On the left side of a robot's wrist joint a thin ball bearing, 60 x 75 x 7 mm, must be carried by the wrist; its outer ring slides in the forearm.

Datum: the flat outer face of a cartridge in the wrist, on the joint's axis, z outward. The bearing stands against this face from z = 0 to 7. The face has four M3 threads on a 49 mm circle. A 38 mm nose rises from its middle to z = 7 and may be 0.1 mm out of line with the forearm's bore. Six screws that hold the cartridge lie on a 69 mm circle, under the bearing, and the depot must be able to reach them. A toothed belt runs across at z = 9.

Radial load 0.5 kN, from the forearm's rolling drive at its peak. Swing 120 degrees each way. Yearly need 1,200, indoors, 0 to 45 °C.

There are 9 mm between the cartridge and the belt, so the support is a plain ring 8 mm high, turned from 6061-T6 tube.

Outside is a 60.02 mm journal, tight in the bearing, and then a lip 1 mm thick and 63 mm across. The lip holds the inner ring against the cartridge and does not touch the outer ring. The four M3 heads are sunk 3.5 mm, so nothing stands up toward the belt.

The bore is 38.4 mm, loose on the 38 mm nose. The nose may be out of line with the forearm, so the bearing centres the ring before the screws are tightened. Friction then carries the load: 4 × 1.5 kN × 0.15 = 0.9 kN, against 0.5.

Two M3 threads let the ring be jacked off the cartridge. The tight journal alone brings the bearing with it, since the lip lies on the bearing's outer side and can't pull; that bares the six cartridge screws.

The model, in build123d:

```python
"""J5 support."""

from math import acos, atan2, cos, hypot, pi, radians, sin, tan
from types import SimpleNamespace as Sizes
from build123d import *

ADD = Mode.ADD
CUT = Mode.SUBTRACT


def ring(pcd, count, first=0.0, centre=(0, 0)):
    """The places of a bolt circle."""
    turns = [radians(first + 360 * k / count) for k in range(count)]
    return [(centre[0] + pcd / 2 * cos(t), centre[1] + pcd / 2 * sin(t)) for t in turns]


def toward(start, angle, length):
    return start[0] + length * cos(radians(angle)), start[1] + length * sin(radians(angle))


def stadium(a, b, d):
    return [(*a, d / 2), (*b, d / 2)]


LEAD_IN = 0.5
JOURNAL_GRIP = 0.02  # of an aluminium journal in its bearing, which has C3 clearance; it is still tight at 0 C
CENTRING = 0.4  # play on a support's spigot, more than the seats of one joint can be out of line
PITCH = {2.5: 0.45, 3: 0.5, 4: 0.7, 5: 0.8, 6: 1.0}
CLEAR = {2.5: 2.9, 3: 3.4, 4: 4.5, 5: 5.5}
POINT, JIG_POINT = (0.5 / tan(radians(angle / 2)) for angle in (140, 118))  # height of a drill's point by its diameter, on the mill and in the jig
CARTRIDGE = Sizes(d=74.5, pcd=69, pilot=63, seat=-37, inner=-30, shoulder=-44, nose=38, bearing=(60, 75, 7), shaft_bearing=(10, 22, 6), outer=-51)
J5_SUPPORT_SCREWS, J5_SUPPORT_LIP, J5_SUPPORT_SUNK = ring(49, 4, 45), 1, 3.5


def outline(circles, grow=0.0):
    """The face that a string wraps round circles (u, v, r), taken anticlockwise; a negative r is a hollow curve."""
    circles = [(u, v, r + grow) for u, v, r in circles]
    pairs = list(zip(circles, circles[1:] + circles[:1]))
    normals = [atan2(b[1] - a[1], b[0] - a[0]) - acos((a[2] - b[2]) / hypot(b[0] - a[0], b[1] - a[1])) for a, b in pairs]
    on = lambda c, t: (c[0] + c[2] * cos(t), c[1] + c[2] * sin(t))
    edges = []
    for (a, b), t, after in zip(pairs, normals, normals[1:] + normals[:1]):
        turn = (after - t) % (2 * pi) if b[2] > 0 else -((t - after) % (2 * pi))
        edges += [Edge.make_line(on(a, t), on(b, t)), Edge.make_three_point_arc(on(b, t), on(b, t + turn / 2), on(b, t + turn))]
    return Face(Wire(edges))


def polygon(points):
    return Face(Wire.make_polygon(points))


def plane_at(axis, level):
    """The sketch plane square to an axis; its two coordinates are the other axes, in the order x, y, z."""
    return {"X": Plane.YZ.offset(level), "Y": Plane.XZ.offset(-level), "Z": Plane.XY.offset(level)}[axis]


def point(axis, level, at=(0, 0)):
    return plane_at(axis, level).from_local_coords(tuple(at))


def direction(way):
    return {"X": Vector(1, 0, 0), "Y": Vector(0, 1, 0), "Z": Vector(0, 0, 1)}[way[-1]] * (-1 if way[0] == "-" else 1)


def spun(axis, profile, at=(0, 0)):
    """A profile of (radius, level) as a solid of revolution."""
    return Solid.revolve(polygon([point(axis, level, (at[0] + r, at[1])) for r, level in profile]), 360, Axis(point(axis, 0, at), direction(axis)))


def turned(axis, profile, at=(0, 0), mode=ADD):
    """Revolves a profile of (radius, level)."""
    return revolve(polygon([point(axis, level, (at[0] + r, at[1])) for r, level in profile]), Axis(point(axis, 0, at), direction(axis)), mode=mode)


def feature(kind, name, way, top, floor, d, at, **more):
    return Sizes(kind=kind, name=name, way=way, top=top, floor=floor, d=d, at=list(at), **more)


def recess(name, way, top, floor, d, at=((0, 0),), cored=0):
    return feature("recess", name, way, top, floor, d, at, cored=cored)


def drilled(name, way, top, floor, d, at, through=True, tip=POINT):
    return feature("drill", name, way, top, floor, d, at, through=through, tip=tip)


def tapped(name, way, top, floor, d, at, through=False):
    return feature("tap", name, way, top, floor, d, at, through=through, tip=POINT)


def pilot_hole(f):
    """Diameter of the drill that goes first, and how far its full diameter goes past the floor."""
    if f.kind == "tap":
        return f.d - PITCH[f.d], 0 if f.through else 3 * PITCH[f.d]
    return (round(f.d - 0.2, 1), 0 if f.through else 1) if f.kind == "ream" else (f.d, 0)


def cutters(f):
    """What a machined feature takes away."""
    axis, down, r = f.way[-1], (1 if f.way[0] == "-" else -1), f.d / 2
    prism = lambda face: [Solid.extrude(plane_at(axis, f.top) * face, direction(axis) * (f.floor - f.top))]
    if f.kind == "face":
        u0, v0, u1, v1 = f.box
        return prism(polygon([(u0, v0), (u1, v0), (u1, v1), (u0, v1)]))
    if f.kind == "slot":
        return prism(outline(stadium(*f.at, f.d)))
    if f.kind == "arc":
        middle, on = (f.start + f.end) / 2, lambda angle, off: toward(f.at[0], angle, f.radius + off)
        arcs = [(on(f.start, r), on(middle, r), on(f.end, r)), (on(f.end, r), toward(on(f.end, 0), f.end + 90, r), on(f.end, -r)),
                (on(f.end, -r), on(middle, -r), on(f.start, -r)), (on(f.start, -r), toward(on(f.start, 0), f.start - 90, r), on(f.start, r))]
        return prism(Face(Wire([Edge.make_three_point_arc(*arc) for arc in arcs])))
    profile = [(0, f.top), (r, f.top), (r, f.floor)]
    if f.kind == "seat" and f.lead_in:
        profile[1:2] = [(r + LEAD_IN, f.top), (r, f.top + down * LEAD_IN)]
    if f.kind in ("tap", "ream", "drill") and not f.through:
        drill, past = pilot_hole(f)
        profile += [(drill / 2, f.floor), (drill / 2, f.floor + down * past)] * (past > 0) + [(0, f.floor + down * (past + f.tip * drill))]
    else:
        profile += [(0, f.floor)]
    return [spun(axis, profile, at) for at in f.at]


def machined(features, frame=Plane.XY):
    """Cuts the features: faces and bores first, then the small holes."""
    for small in (False, True):
        tools = [frame * tool for f in features if (f.kind in ("tap", "ream", "drill")) == small for tool in cutters(f)]
        if tools:
            add(tools, mode=CUT)


C = LEAD_IN


def turning(outside, inside, cuts=()):
    with BuildPart() as piece:
        turned("Z", [*outside, *reversed(inside)])
        machined(cuts)
    return piece.part


J5_SUPPORT_END = CARTRIDGE.bearing[2] + J5_SUPPORT_LIP


def j5_support_shape():
    """Its lip holds the J5 bearing against the cartridge; jacked off, it brings the bearing with it and bares the cartridge's screws."""
    (bore, _, width), nose, end = CARTRIDGE.bearing, (CARTRIDGE.nose + CENTRING) / 2, J5_SUPPORT_END
    journal = (bore + JOURNAL_GRIP) / 2
    outside = [(journal - C, 0), (journal, C), (journal, width), (journal + 1.5, width), (journal + 1.5, end)]
    cuts = [recess("screw heads", "+Z", end, end - J5_SUPPORT_SUNK, 6, J5_SUPPORT_SCREWS), drilled("screws", "+Z", end - J5_SUPPORT_SUNK, 0, CLEAR[3], J5_SUPPORT_SCREWS),
            tapped("jacking threads", "+Z", end, 0, 3, ring(49, 2, 90), through=True)]
    return outside, [(nose + C, 0), (nose, C), (nose, end)], cuts


result = turning(*j5_support_shape())
```
